In the nose of a box trailer, a 3 mm steel deck lies above the two drawbar arms. Something has to hold it up between and beyond them.

Datum: centre line, tops of the arms; mm.

- Arms: 40 wide, centred at ±317 where this part crosses them.
- Deck's underside: 25 up.
- Load: a motorcycle's front wheel on the centre line, 1250 N at rest and 3750 N on a rough lane.
- Room: the rim round the nose leaves ±605 at this place.
- The deck should be supported out to near the rim.
- Outdoors, on salted roads; no closed pocket may hold water.
- Needed: 1,500 a year.

The height is settled at 25, so strength has to come from width and steel grade. I lay a 50 x 25 x 2 box section flat across the arms.

With 3750 N in the middle of a 634 span, the moment is 594 N m. The section has about 2290 mm³, which gives 260 MPa. S235 would yield; S355 holds.

The beam is 1180 long, so it carries the deck to 590 each side and stays 15 short of the room's limit. That gap also keeps both ends open: zinc runs out after the galvanising bath, and water later on. It is stock tube, sawn square, with no holes, so the middle keeps its full section.

The part in FreeCAD (millimetres):

```python
"""Nose beam. Its length runs along z and its height of 25 along y.

The origin is the beam's middle: on the centre line, 12.5 above the arms' tops.
"""

import FreeCAD as App
import Part
from FreeCAD import Vector

CROSS_W = 50
FRAME_T = 2
NOSE_BEAM_H = 25
NOSE_BEAM_L = 1180


def rounded_bar(w, h, radius, length):
    bar = Part.makeBox(w, h, length, Vector(-w / 2, -h / 2, -length / 2))
    upright = [
        e
        for e in bar.Edges
        if abs(e.Vertexes[0].Z - e.Vertexes[1].Z) > length / 2
    ]
    return bar.makeFillet(radius, upright)


def box_section(w, h, wall, length):
    outer = rounded_bar(w, h, 1.5 * wall, length)
    inner = rounded_bar(w - 2 * wall, h - 2 * wall, 0.5 * wall, length)
    return outer.cut(inner)


result = box_section(CROSS_W, NOSE_BEAM_H, FRAME_T, NOSE_BEAM_L)
Part.show(result)
```
